We need the middle section of a servo housing, which also takes the motor's heat, about 2 W, out to the air. Datum is the centre of its lower face; sizes are in mm.

- Height 14 between two plastic covers; plan 40.3 x 20.2, corners R1.5. Each cover has a lip 0.6 high, set in 0.73 from the outline.
- Motor can: 17.0 diameter at y −9.2, right through.
- Potentiometer: at y 9.85, 9.6 square with ears 16.8 across, hanging from above to z 8.8, wires below it.
- Four 2 mm case screws pass through at x ±7.65, y ±17.7.
- A rubber cable grommet stands inside the +y end, from y 16.45 to 18.65, its top at z 1.3 when free. Press it down to z 0.6.

The tray opening round it is 41 x 21. Yearly need: 20,000.

Heat decides the material, and a constant plan decides the process. 6063 conducts well and extrudes easily, so the section comes from a die and is sawn to length.

The motor bore leaves the die at 16.75 and is bored to 17.05, because an extruded bore would not hold 0.05 of clearance on the can. A 1.3 web separates it from the potentiometer's room.

The screw channels open into the neighbouring rooms through necks of 1.2 and a slit of 1.6. Closed 2.3 holes would need slender separate cores in the die. A rib 4.4 wide inside the end wall presses on the grommet.

Both ends are milled 0.6 deep inside a 0.65 rim for the lips. Six grooves a side, 1.1 wide and 0.5 deep, add about 460 mm² of cooling surface and leave 0.8 of wall at the screw channels. The outside is anodised red.

CAD program (CadQuery, mm):

```python
"""Middle case."""

import cadquery as cq

LENGTH, WIDTH, CORNER_R = 40.3, 20.2, 1.5
Z_CASE = 6.3
Z_DECK = 20.3
Y_OUTPUT = LENGTH / 2 - 10.3
LEAD_IN = 0.3
WALL = 1.5  # the same in this part and the two plastic covers
RIM = 0.65
LIP_H = 0.6
REBATE_R = 1.6
SCREW_INSET = 2.45
SCREW_X, SCREW_Y = WIDTH / 2 - SCREW_INSET, LENGTH / 2 - SCREW_INSET
SCREW_CLEAR = 2.3
GROOVES, GROOVE_PITCH, GROOVE_W, GROOVE_DEPTH = 6, 2.15, 1.1, 0.5
MOTOR_SEAT_D, CASE_BORE_STOCK, CHANNEL_SLIT, CHANNEL_R = 17.05, 0.15, 1.6, 2.3
GROMMET_T = 2.2
GROMMET_LAND_W = 4.4

# the gears only place the motor here, by their pitch diameters (module * teeth)
MOTOR_PINION, FIRST_WHEEL = 0.3 * 10, 0.3 * 45
THIRD_PINION, OUTPUT_WHEEL = 0.4 * 12, 0.4 * 42
Y_CENTRE = Y_OUTPUT - (THIRD_PINION + OUTPUT_WHEEL) / 2
Y_MOTOR = Y_CENTRE - (MOTOR_PINION + FIRST_WHEEL) / 2


def outline(depth, inset=0.0, radius=CORNER_R):
    """A slab of the body's plan, set in by inset."""
    return (
        cq.Workplane("XY")
        .rect(WIDTH - 2 * inset, LENGTH - 2 * inset)
        .extrude(depth)
        .edges("|Z")
        .fillet(radius)
    )


def kinked(edge):
    """Whether an upright edge is a real corner, not the seam of a round wall."""
    return all(abs(edge.Center().y - y) > 0.01 for y in (Y_MOTOR, -SCREW_Y, SCREW_Y))


def potentiometer_room(height):
    """Room for the potentiometer, with the open screw channels beside it."""
    y_web, y_end = Y_MOTOR + MOTOR_SEAT_D / 2 + 1.3, LENGTH / 2 - WALL
    channel = (
        cq.Workplane("XY", origin=(SCREW_X, SCREW_Y, 0))
        .circle(SCREW_CLEAR / 2)
        .extrude(height)
        .union(
            cq.Workplane("XY")
            .transformed(offset=(SCREW_X - 1.1, SCREW_Y - 1.1, 0), rotate=(0, 0, 45))
            .rect(3.1, 1.2)
            .extrude(height)
        )
    )
    motor = cq.Workplane("XY", origin=(0, Y_MOTOR, 0))
    return (
        cq.Workplane("XY", origin=(0, (Y_MOTOR + 5 + y_end) / 2, 0))
        .rect(WIDTH - 2 * WALL, y_end - Y_MOTOR - 5)
        .extrude(height)
        .cut(motor.circle(y_web - Y_MOTOR).extrude(height))
        .cut(motor.rect(WIDTH, 13.5).extrude(height))
        .cut(
            cq.Workplane("XY")
            .pushPoints([(x, SCREW_Y) for x in (-SCREW_X, SCREW_X)])
            .circle(CHANNEL_R)
            .extrude(height)
        )
        .union(channel)
        .union(channel.mirror("YZ"))
        # presses the grommet onto the ribbon
        .cut(
            cq.Workplane("XY", origin=(0, y_end, 0))
            .rect(GROMMET_LAND_W, 2 * (GROMMET_T - 0.4))
            .extrude(height)
        )
        .edges("|Z")
        .filter(kinked)
        .fillet(0.4)
    )


def motor_room(bore, height):
    """Motor bore, with the screw channels that open into it."""
    screws = cq.Workplane("XY", origin=(0, -SCREW_Y, 0))
    return (
        cq.Workplane("XY", origin=(0, Y_MOTOR, 0))
        .circle(bore / 2)
        .extrude(height)
        .union(screws.rect(2 * SCREW_X, CHANNEL_SLIT).extrude(height))
        .union(
            screws.pushPoints([(-SCREW_X, 0), (SCREW_X, 0)])
            .circle(SCREW_CLEAR / 2)
            .extrude(height)
        )
        .edges("|Z")
        .filter(kinked)
        .fillet(0.4)
    )


def groove_heights():
    return [(Z_DECK - Z_CASE) / 2 + (k - (GROOVES - 1) / 2) * GROOVE_PITCH for k in range(GROOVES)]


height = Z_DECK - Z_CASE
case = (
    outline(height)
    .cut(potentiometer_room(height))
    .cut(motor_room(MOTOR_SEAT_D - 2 * CASE_BORE_STOCK, height))
)

# motor seat and its lead-in
case = case.cut(cq.Workplane("XY", origin=(0, Y_MOTOR, 0)).circle(MOTOR_SEAT_D / 2).extrude(height))
lead_in = cq.Solid.makeCone(
    MOTOR_SEAT_D / 2 - 0.1,
    MOTOR_SEAT_D / 2 + LEAD_IN,
    LEAD_IN + 0.1,
    pnt=cq.Vector(0, Y_MOTOR, height - LIP_H - LEAD_IN - 0.1),
)
case = case.cut(cq.Workplane(obj=lead_in))

# rebates for the covers
for z in (0, height - LIP_H):
    case = case.cut(outline(LIP_H, RIM, REBATE_R).translate((0, 0, z)))

# grooves along the sides
grooves = (
    cq.Workplane("XY")
    .pushPoints([(x, 0, z) for x in (-WIDTH / 2, WIDTH / 2) for z in groove_heights()])
    .box(2 * GROOVE_DEPTH, LENGTH, GROOVE_W)
)
case = case.cut(grooves)

result = case
```
